The fixed half of a drone's folding arm joint. x runs outward along the arm from the parting plane, y to the left, z up.

- Root tube: carbon, 20 mm h8, bore 16, ending at x = -18, with a 3.1 mm hole in its upper wall at x = -31. It must neither turn nor slip.
- Pivot: upright at x = -9, y = 18. The screw enters from below, with a 5 mm shoulder 25 long, then M4.
- The moving half has an eye of 6.5 mm radius. With its friction washers it needs a gap of 18 mm. Its heel, 8.6 mm from the pivot, must meet a wall at x = -16 to end the fold.
- When open, a sleeve clamps both halves on a shared cone: 29 mm across at x = 1.6, 27.4 at x = 13. This part has the half at negative y.
- A 12.5 mm cable braid passes along the axis.
- Thrust moment up to 20 N m, outdoors.
- 400 a year.

All 20 N m pass through two thin ears and half a cone, so I mill the fork from 7075, which is about twice as strong as common 6061. The ears are what is left beside the 18 mm gap in a 29 mm body, 5.5 mm each. The gap's back wall, at x = -16, is also the stop for the heel.

The root tube sits 26 mm deep in a 20.05 mm bore. Two M3 screws in a lug underneath close a 1 mm slit. The slit runs on past the tube's end; if it stopped there, the solid metal ahead would hold the clamp open. An M3 set screw at x = -31 enters the tube's hole, so the angle is fixed even if the clamp slackens.

Ahead of the tube the bore narrows to 15 mm. That makes the shoulder for the tube and leaves the braid more than 1 mm all round. Two pockets between three ribs lighten the pivot side.

CAD program (CadQuery, mm):

```python
"""Left fork."""

import math
import cadquery as cq

CORE = {2: 1.6, 2.5: 2.05, 3: 2.5, 4: 3.3}
CLEAR = {2: 2.4, 2.5: 2.9, 3: 3.4, 4: 4.5}
RUN_OUT = 2  # drilled past a blind thread
LEAD_IN = 0.4
SEAT_PLAY = 0.05
ROOT_D = 20
FORK_D, FORK_L, FORK_SEAT, FORK_BORE = 29, 44, -18, 15
PIVOT, PIVOT_D, EAR_R, EAR_GAP, FORK_WALL_X = (-9, 18), 5, 6.5, 18, -16
PIN_SHOULDER = 25
EAR_ROOT_Y = 3
FORK_KEY_X = -31
CONE_X, CONE_END_D = (1.6, 13), 27.4  # half of the cone is the fork's and half the knuckle's
LUG_W, LUG_R, LUG_THREAD, SAW_D, SAW_W = 10, 3.3, 6.5, 40, 1
FORK_LUG_Z, FORK_LUG_END, FORK_PINCH_X, FORK_PINCH_Z = -18.5, -19, (-37, -25), -14.8
FORK_SAW = (-24, -26)  # the slit runs on past the tube's shoulder, so that the stiff clamp can close its play


def block(x, y, z):
    """A box between two values on each axis."""
    return cq.Workplane("XY", origin=(x[0], y[0], z[0])).box(x[1] - x[0], y[1] - y[0], z[1] - z[0], centered=False)


def pinch_hole(thread=LUG_THREAD):
    """M3 across a slit lug: spot face and clearance on the -y side, thread on the other."""
    end = thread + RUN_OUT
    return (
        cq.Workplane("XY")
        .polyline([
            (0, -LUG_W / 2 - 10), (3, -LUG_W / 2 - 10), (3, -LUG_W / 2),
            (CLEAR[3] / 2, -LUG_W / 2), (CLEAR[3] / 2, 0),
            (1.5, 0), (1.5, thread),
            (CORE[3] / 2, thread), (CORE[3] / 2, end), (0, end + 0.3 * CORE[3]),
        ])
        .close()
        .revolve(360, (0, 0, 0), (0, 1, 0))
    )


r, (px, py), wall = FORK_D / 2, PIVOT, FORK_WALL_X - 2.5
square_half = block((-2 * FORK_L, 2 * FORK_L), (0, FORK_D), (-FORK_D, FORK_D))

# The clamp, with its pinch lug underneath; the +y half is filled out square
lug = (
    block((-FORK_L, FORK_LUG_END), (-LUG_W / 2, LUG_W / 2), (FORK_LUG_Z, 0))
    .edges("|X and <Z")
    .fillet(0.6)
)
clamp = (
    cq.Workplane("YZ", origin=(-FORK_L, 0, 0))
    .circle(r)
    .extrude(FORK_L + FORK_LUG_END)
    .cut(square_half)
    .union(block((-FORK_L, FORK_LUG_END), (0, FORK_D), (-r, r)))
    .union(lug)
    .edges("|X")
    .edges(cq.selectors.BoxSelector((-FORK_L, -LUG_W / 2 - 1, -r - 0.5), (FORK_LUG_END, LUG_W / 2 + 1, -r + 1.5)))
    .fillet(LUG_R)
)

# The ears' root and the half cone
nose = (
    cq.Workplane("XY")
    .polyline([
        (FORK_LUG_END, 0), (FORK_LUG_END, r), (CONE_X[0], r),
        (CONE_X[1], CONE_END_D / 2), (CONE_X[1], 0),
    ])
    .close()
    .revolve(360, (0, 0, 0), (1, 0, 0))
    .cut(square_half)
    .union(block((FORK_LUG_END, 0), (0, FORK_D), (-r, r)))
)
fork = clamp.union(nose)

# The outline of the ears and of the slope behind them
bend = 5 * math.tan(math.radians(22.5))
slant = bend * math.sqrt(0.5)
beyond = (
    cq.Workplane("XY")
    .moveTo(-FORK_L, r - 1)
    .lineTo(wall, py + EAR_R)
    .lineTo(px, py + EAR_R)
    .tangentArcPoint((px + EAR_R, py), relative=False)
    .lineTo(px + EAR_R, r - 1 + bend)
    .tangentArcPoint((px + EAR_R + slant, r - 1 - slant), relative=False)
    .lineTo(0, r - 3.5)
    .lineTo(1, r - 3.5)
    .lineTo(1, 40)
    .lineTo(-FORK_L, 40)
    .close()
    .extrude(FORK_D, both=True)
)
fork = fork.cut(beyond)

gap = (
    cq.Workplane("YZ", origin=(FORK_WALL_X, 0, 0))
    .center(EAR_ROOT_Y + 20, 0)
    .rect(40, EAR_GAP)
    .extrude(-FORK_WALL_X)
    .edges("|X")
    .fillet(3.3)
)
fork = fork.cut(gap)

# pockets between three ribs
for s in (-1, 1):
    pocket = (
        cq.Workplane("XZ", origin=(wall - 11, r - 2, s * 6.5))
        .rect(22, 10.5)
        .extrude(-15)
        .edges("|Y")
        .fillet(2.5)
    )
    fork = fork.cut(pocket)

# The root tube's seat, with its lead-in, and the bore
seat_r = (ROOT_D + SEAT_PLAY) / 2
bore = (
    cq.Workplane("XY")
    .polyline([
        (-FORK_L, 0), (-FORK_L, seat_r + LEAD_IN), (-FORK_L + LEAD_IN, seat_r),
        (FORK_SEAT, seat_r), (FORK_SEAT, FORK_BORE / 2),
        (CONE_X[1], FORK_BORE / 2), (CONE_X[1], 0),
    ])
    .close()
    .revolve(360, (0, 0, 0), (1, 0, 0))
)
fork = fork.cut(bore)

fork = fork.cut(cq.Workplane("XY", origin=(px, py, -r)).circle(PIVOT_D / 2).extrude(PIN_SHOULDER))
fork = fork.cut(cq.Workplane("XY", origin=(px, py, 0)).circle(2).extrude(r))
fork = fork.cut(cq.Workplane("XY", origin=(FORK_KEY_X, 0, 0)).circle(1.5).extrude(r))  # its set screw enters the root tube

# The slit that a slitting saw leaves in the plane y = 0
saw_start = -FORK_L - 10
slit = (
    cq.Workplane("XZ")
    .center((saw_start + FORK_SAW[0]) / 2, FORK_SAW[1])
    .slot2D(FORK_SAW[0] - saw_start + SAW_D, SAW_D)
    .extrude(SAW_W / 2, both=True)
)
fork = fork.cut(slit)

for x in FORK_PINCH_X:
    fork = fork.cut(pinch_hole().translate((x, 0, FORK_PINCH_Z)))

result = fork
```
